- A drone's arm folds until its motor pod lies beside the next arm's hinge. Catch and carry the pod there for transport, and let a gloved thumb free it.
- Datum: the arm's axis at the hinge's joint face; x outward, y toward the arriving pod, z up.
- Two M4 hinge bolts come down at x -58 and -22, y 0. Their pads end at z -24, the bolts at z -36. Round the arm's axis the hinge is 23.5 mm in radius, swelling to 25.2 at x -2; from x 10 a ribbed lock sleeve reaches 28.5.
- Parked pod: centre (44, 82), radius 47 mm at z 0, tapering by 1.5° to 46.4 at z -24. Below it a ring, 44.6 to 45.8 mm in radius, hangs to z -30. Within the ring the underside is at z -27, and dips to -33 near the middle, where a stem of 13 mm radius hangs.
- The pod arrives level, along (-0.58, -0.82), and may droop 4 mm.
- It carries about 12 N, plus jolts in a van.
- Outdoors, with pesticide.
- 12,000 a year.

Three jobs meet here: lift a drooping pod, stop it, and hold it until a thumb says otherwise. One PA6-GF30 moulding does all three without a spring or pivot.

It hangs on the two hinge bolts, with their nuts sunk in 14 mm wells that admit a socket.

Two horns point at the pod. Their ramps rise 6.5 mm, more than the 4 mm droop, and lead to flat rails at z -30.2 under the hanging ring. Their ends, hollowed to the pod's 1.5° taper, stop the pod.

Between them runs a tongue 10 mm wide and 2.6 thick. Its barb rises to z -27.5, 2.5 mm behind the ring. The barb's back is square and curved to the ring, so it holds without relying on friction. With the pod down on the rails, the barb must drop 2.7 mm to let go. The thumb strains the root most, as it presses 35 mm out while the barb lies at 49: 3 x 2.6 x 2.7/(35 x (3 x 49 - 35)) = 0.54%, which the nylon bears repeatedly.

A hollow post on the tongue, reaching z -8, takes the thumb; about 15 N frees the arm.

An arm that droops 4 mm under its own weight can rise as far when a jolt throws it up, and 2.7 mm lifts the ring off the barb: 1.3 mm too little. A barb that much taller would strike the pod's underside, which is only 0.5 mm above it. So a post beside one horn carries a lip that reaches 1.5 mm over the pod's rim, at z 0.8. The pod slides in under it. On the rails the pod sits 0.2 mm low, so it can rise 1 mm, and 1.7 mm of the barb still holds. Thrown up with 36 N, three times the load that it carries, it also bends that horn (290 mm⁴ at the root, 5000 MPa when moist) by about 36 x 49³/(3 x 5000 x 290) = 1 mm, which leaves 0.7 mm.

The lip clears the motor's bell by 1 mm. It stands on the side away from the lock sleeve, and no rail lies beneath it, so the mould needs no slide.

CAD program (CadQuery, mm):

```python
"""Stowage clip. The origin lies on the arm's axis at the hinge bolt at x -22; x points to the parked pod's centre, z up."""

import math
import cadquery as cq

ROTOR_R = 708
FOLD_R, FOLD_OFFSET, FOLD = 312, 32, 130  # the pin lies on the clockwise side of the arm
DRAFT = 1
CORE_DRAFT = 0.55
CLEAR = {3: 3.4, 4: 4.5, 5: 5.5}  # ISO 273 medium clearance holes
HINGE_BOLTS = (-58, -22)
BOLT_PAD = 24
CLIP_TOP, CLIP_T, CLIP_W, RAIL_FLAT, RAMP_L, RAMP_DROP = -30.2, 3.6, 22, 12, 16, 6.5
LATCH_W = 10
LATCH_T = 2.6
LATCH_ROOT = 12
BARB_H = 2.7
KEEPER_Z, KEEPER_TOP, KEEPER_LIP = 0.8, 4.8, 1.5  # a jolt could lift the pod 4 mm, off the barb; under this lip it rises 1 mm
THUMB_TOP = -8
POD_R = 47


def tan(degrees):
    return math.tan(math.radians(degrees))


def prism(x0, x1, y0, y1, z0, z1, corner=0):
    """A rectangular block from z0 to z1 that narrows by its draft."""
    lean = (z1 - z0) * tan(DRAFT)
    base = cq.Sketch().rect(x1 - x0, y1 - y0)
    top = cq.Sketch().rect(x1 - x0 - 2 * lean, y1 - y0 - 2 * lean)
    if corner:
        base = base.vertices().fillet(corner)
        top = top.vertices().fillet(corner - lean)
    return (
        cq.Workplane("XY", origin=((x0 + x1) / 2, (y0 + y1) / 2, z0))
        .placeSketch(base, top.moved(cq.Location((0, 0, z1 - z0))))
        .loft(ruled=True)
    )


def turned(profile, spots):
    """A revolve of (radius, height) corners about a vertical axis at each spot."""
    one = cq.Workplane("XZ").polyline(profile).close().revolve(360, (0, 0, 0), (0, 1, 0)).val()
    return cq.Workplane("XY").pushPoints(spots).eachpoint(lambda loc: one.moved(loc))


def bosses(spots, d, z0, z1, draft=0):
    return turned([(0, z0), (d / 2, z0), (d / 2 - abs(z1 - z0) * tan(draft), z1), (0, z1)], spots)


STOWED = (
    cq.Location((-FOLD_R, 0, 0), (0, 0, 1), 90)
    * cq.Location((FOLD_R, -FOLD_OFFSET, 0), (0, 0, 1), -FOLD)
    * cq.Location((ROTOR_R - FOLD_R, FOLD_OFFSET, 0))
).toTuple()[0]
HINGE = cq.Vector(HINGE_BOLTS[1], 0, 0)
JAW = cq.Plane(origin=HINGE, xDir=cq.Vector(STOWED) - HINGE, normal=(0, 0, 1))
JAW_REACH = (cq.Vector(STOWED) - HINGE).Length - POD_R
CLIP_FEET = [JAW.toLocalCoords(cq.Vector(x, 0, 0)).toTuple()[:2] for x in HINGE_BOLTS]
NUT_WELL, NUT_SEAT = 14, -BOLT_PAD - 4.4  # room for a 7 mm socket
BARB_CORE = (JAW_REACH + 6, 0)
CLIP_LOW, RAMP_TIP = CLIP_TOP - CLIP_T, JAW_REACH + RAIL_FLAT + RAMP_L
CLIP_SOLE = [(JAW_REACH + RAIL_FLAT + 3, CLIP_LOW), (RAMP_TIP, CLIP_TOP - RAMP_DROP - 1.6)]

low, bead, half, under_hinge, pod = CLIP_LOW, POD_R - 2.7, CLIP_W / 2, -BOLT_PAD - 0.3, [(JAW_REACH + POD_R, 0)]
tip, crest = JAW_REACH + RAIL_FLAT + 2, CLIP_TOP + BARB_H

# square behind and curved to the ring under the pod, so that it holds without friction
barb = (
    cq.Workplane("XZ")
    .polyline([(JAW_REACH, low), (tip, low), (tip, low + 1.4), (JAW_REACH + 5, crest), (JAW_REACH, crest)])
    .close()
    .extrude(LATCH_W, both=True)
    .intersect(prism(0, tip + 1, -LATCH_W / 2, LATCH_W / 2, low, crest))
    .intersect(bosses(pod, 2 * bead, low, crest, CORE_DRAFT))
)

# a post with a lip over the pod's rim; the lip lies beside the rail, so that a core can form it from below
keeper = turned(
    [
        (POD_R + 5.4, low),
        (POD_R + 4.7, KEEPER_TOP),
        (POD_R - KEEPER_LIP + 0.1, KEEPER_TOP),
        (POD_R - KEEPER_LIP, KEEPER_Z),
        (POD_R + 0.5, KEEPER_Z),
        (POD_R + 0.9, low),
    ],
    pod,
).intersect(
    cq.Workplane("YZ", origin=(40, 0, 0))
    .polyline([(9, low), (21, low), (20.3, KEEPER_TOP), (14, KEEPER_TOP), (9.3, -16)])
    .close()
    .extrude(30)
)

# two horns: their ramps lift a drooping pod, their rails carry it and their ends stop it
side_view = (
    cq.Workplane("XZ")
    .polyline(
        [
            (0, low),
            *CLIP_SOLE,
            (RAMP_TIP, CLIP_TOP - RAMP_DROP),
            (JAW_REACH + RAIL_FLAT, CLIP_TOP),
            (JAW_REACH + 3, CLIP_TOP),
            (JAW_REACH + 3, -14),
            (54, -14),
            (28, under_hinge),
            (0, under_hinge),
        ]
    )
    .close()
    .extrude(CLIP_W, both=True)
)
clip = (
    prism(1, RAMP_TIP + 1, 0.3 - half, -LATCH_W / 2 - 1.3, CLIP_SOLE[1][1], -15)
    .union(prism(1, RAMP_TIP + 1, LATCH_W / 2 + 1.3, half - 0.3, CLIP_SOLE[1][1], -15))
    .intersect(side_view)
    .cut(bosses(pod, 2 * POD_R, 0, CLIP_TOP, 1.5))
)

feet_angle = math.degrees(math.atan2(CLIP_FEET[0][1], CLIP_FEET[0][0]))
feet_bar = prism(0, HINGE_BOLTS[1] - HINGE_BOLTS[0], -6, 6, low, CLIP_TOP).rotate((0, 0, 0), (0, 0, 1), feet_angle)
clip = (
    clip.union(feet_bar)
    .union(prism(0, LATCH_ROOT, 1 - half, half - 1, low, CLIP_TOP))
    .union(prism(0, JAW_REACH + 5, -LATCH_W / 2, LATCH_W / 2, low, low + LATCH_T))
    .union(barb)
    .union(keeper)
)

# a thumb presses here with about 15 N to free the arm
thumb_y = LATCH_W / 2 - 0.1
clip = clip.union(prism(JAW_REACH - 16, JAW_REACH - 6, -thumb_y, thumb_y, low + 1, THUMB_TOP, 2)).cut(
    prism(JAW_REACH - 14, JAW_REACH - 8, 2 - thumb_y, thumb_y - 2, low, THUMB_TOP - 2, 1)
)

clip = (
    clip.union(bosses(CLIP_FEET, CLIP_W, low, -BOLT_PAD, DRAFT))
    .cut(bosses([BARB_CORE], 3.2, low, CLIP_TOP - 0.5, DRAFT))
    .cut(bosses(CLIP_FEET, NUT_WELL, low, NUT_SEAT, DRAFT))
    .cut(bosses(CLIP_FEET, CLEAR[4], low, -BOLT_PAD))
)

result = clip
```
